A child turns a 38 mm dial to raise the fingers of a toy hand. If the dial is forced against the end of its travel, the drive must slip before gear teeth break. This part joins dial and gear.

Datum: the gear's underside, on its axis.

- Gear: a cup 18.4 mm across, from 1.4 to 4 mm up. Its wall has 12 equal notches, 0.42 mm deep and 0.54 mm wide at the bottom, with flanks at 30° to the wall.
- Fixed post through the middle: 5.4 mm across, top at 9.5 mm. A screw with a 6.5 mm head goes into it and must not stop the rotation.
- Dial: a ribbed socket for an 11 mm round hub with one flat 4.8 mm from the centre, gripping from 7.5 mm up and closed at 13.3 mm. Both sizes hold at 3.5 mm up; from there the socket narrows by 0.6° a side.
- Fixed cover under the dial: top at 6 mm. The dial's rim turns above it, at 6.5 mm.
- Normal lifting takes about 0.05 N m. Slip at about 0.2 N m, either way, many times.
- 100,000 a year.

Slipping many times calls for springs that do not tire and surfaces that slide dry, so the part is acetal, injection moulded with its springs in one piece.

Two spokes carry four curved arms, 1.3 mm thick and 2.6 mm high. Each has a nose 60° from its spoke that reaches 0.4 mm into a notch. Behind the arms is 1.55 mm of room, ample for the 0.4 mm they must give. The noses have the notches' 30° flanks on both sides, so they ride out either way and do not wedge. At 0.2 N m each nose carries 200/(4 × 9.2) = 5.4 N; the slip torque is still to be tested.

The hub is 11 mm with the dial's flat and taper, and ends at 13.3 mm, at the socket's end. Nothing else stops the dial: on a hub 0.8 mm shorter, a dial pressed home would go down 0.5 mm too far and rub on the cover. The hub's bore is 5.6 mm. The recess for the screw head has its floor at 9.3 mm, 0.2 mm below the post's top, so the screw tightens on the post and the clutch stays free.

CAD program (build123d, mm):

```python
"""Clutch. Its four springy arms pass 0.2 N m either way, four times what lifting the fingers takes; their flanks are too flat to wedge."""

from math import acos, copysign, cos, radians, sin, tan
from build123d import *

DRAFT, DEEP_DRAFT = 1, 0.6
PLAY = 0.2
DETENT_CREST = 0.5
DETENT_FLANK = 45
WIDE_HEAD_D = 6.5
GEAR_Y = 24
GEAR_FACE = 4
CLUTCH_FLOOR = 1.4
DIAL_POST, HUB_D, HUB_FLAT, HUB_TOP = 5.4, 11, 4.8, 37.3  # the hub reaches the end of the dial's socket, and so stops the dial
CLUTCH_CUP = 9.2
CLUTCH_ARM = (7.45, 8.75)
CLUTCH_NOSE = 0.4
CLUTCH_FLANK = 30
PLANES = {"z": Plane.XY, "y": Plane.XZ, "x": Plane.ZY}
AXES = {"x": Vector(1, 0, 0), "y": Vector(0, 1, 0), "z": Vector(0, 0, 1)}


def polar(length, angle, origin=(0, 0)):
    return (origin[0] + length * cos(radians(angle)), origin[1] + length * sin(radians(angle)))


def upward(wire):
    face = Face(wire)
    return face if face.normal_at().Z > 0 else -face


def outline(*corners):
    """A sketch through corners (x, y), or (x, y, radius) where one is rounded."""
    points, runs = [Vector(c[0], c[1]) for c in corners], []
    for k, corner in enumerate(corners):
        here = points[k]
        if len(corner) < 3:
            runs.append([here])
            continue
        back, on = (points[k - 1] - here).normalized(), (points[(k + 1) % len(points)] - here).normalized()
        half = acos(back.dot(on)) / 2
        reach = corner[2] / tan(half)
        runs.append([here + back * reach, here + (back + on).normalized() * corner[2] * (1 / sin(half) - 1), here + on * reach])
    edges = []
    for run, following in zip(runs, runs[1:] + runs[:1]):
        if len(run) == 3:
            edges.append(Edge.make_three_point_arc(*run))
        if (following[0] - run[-1]).length > 1e-6:
            edges.append(Edge.make_line(run[-1], following[0]))
    return upward(Wire(edges))


def rect(x0, x1, y0, y1, radius=0):
    return outline(*[(x, y, radius) if radius else (x, y) for x, y in ((x0, y0), (x1, y0), (x1, y1), (x0, y1))])


def disc(diameter, at=(0, 0)):
    return Face(Wire.make_circle(diameter / 2, Plane(origin=(*at, 0))))


def prisms(sketch, start, end, on="z", draft=DRAFT):
    """The sketch extruded from start to end; it has its size at start and narrows by the draft."""
    way, solids = AXES[on] * (end - start), []
    for face in [f for s in (sketch if isinstance(sketch, list) else [sketch]) for f in s.faces()]:
        solid = Solid.extrude(Pos(AXES[on] * start) * (PLANES[on] * face), way)
        if draft:
            walls = [f for f in solid.faces() if abs(f.normal_at().dot(AXES[on])) < 0.5]
            solid = solid.draft(walls, Plane(AXES[on] * start, z_dir=way), draft)
        solids.append(solid)
    return solids


def pad(sketch, start, end, on="z", draft=DRAFT, mode=Mode.ADD):
    add(prisms(sketch, start, end, on, draft), mode=mode)


def pocket(sketch, mouth, floor, on="z", draft=DRAFT):
    pad(sketch, mouth, floor, on, draft, Mode.SUBTRACT)


def bore(diameter, places, mouth, floor, on="z", lead=0, draft=0):
    """Cored holes; lead chamfers the mouth."""
    tools = prisms([disc(diameter, at) for at in places], mouth, floor, on, draft)
    if lead:
        cones = prisms([disc(diameter + 2 * lead, at) for at in places], mouth, mouth + copysign(1.5 * lead, floor - mouth), on, 45)
        tools = [tool.fuse(cone) for tool, cone in zip(tools, cones)]
    add(tools, mode=Mode.SUBTRACT)


def ridge(foot, crest, flank=DETENT_FLANK, at=0, more=0):
    """The section of a detent's tooth that points along the sketch's second axis; with more, of its notch."""
    half = DETENT_CREST / 2 + more
    base = half + abs(crest - foot) / tan(radians(flank))
    return outline((at - base, foot), (at + base, foot), (at + half, crest), (at - half, crest))


def fan(radius, start, end, at=(0, 0)):
    """A sector of a circle, between two angles."""
    a, middle, b = (Vector(*polar(radius, angle, at)) for angle in (start, (start + end) / 2, end))
    return upward(Wire([Edge.make_line(at, a), Edge.make_three_point_arc(a, middle, b), Edge.make_line(b, at)]))


def bow(inner, outer, start, end, at=(0, 0)):
    """A part of a ring, between two angles."""
    return fan(outer, start, end, at) - disc(2 * inner, at)


def clutch_nose(angle, more=0):
    """The section of a nose of the clutch; with more, of its notch."""
    return Rot(0, 0, angle - 90) * ridge(CLUTCH_ARM[1] - 0.35, CLUTCH_CUP + CLUTCH_NOSE + more, CLUTCH_FLANK)


top = HUB_TOP - GEAR_Y
with BuildPart() as piece:
    arms = rect(-8, 8, -1.1, 1.1) + [bow(*CLUTCH_ARM, way - 77, way + 77) for way in (0, 180)] + [clutch_nose(way + side * 60) for way in (0, 180) for side in (1, -1)]
    pad(arms + disc(HUB_D + 0.8), CLUTCH_FLOOR, GEAR_FACE, "y", DEEP_DRAFT)
    pad(disc(HUB_D) & rect(-HUB_FLAT, 9, -9, 9), GEAR_FACE - 0.5, top, "y", DEEP_DRAFT)
    bore(DIAL_POST + PLAY, [(0, 0)], CLUTCH_FLOOR, top, "y", draft=-DEEP_DRAFT)
    pocket(disc(WIDE_HEAD_D + 0.6), top, top - 4, "y")

result = piece.part
```
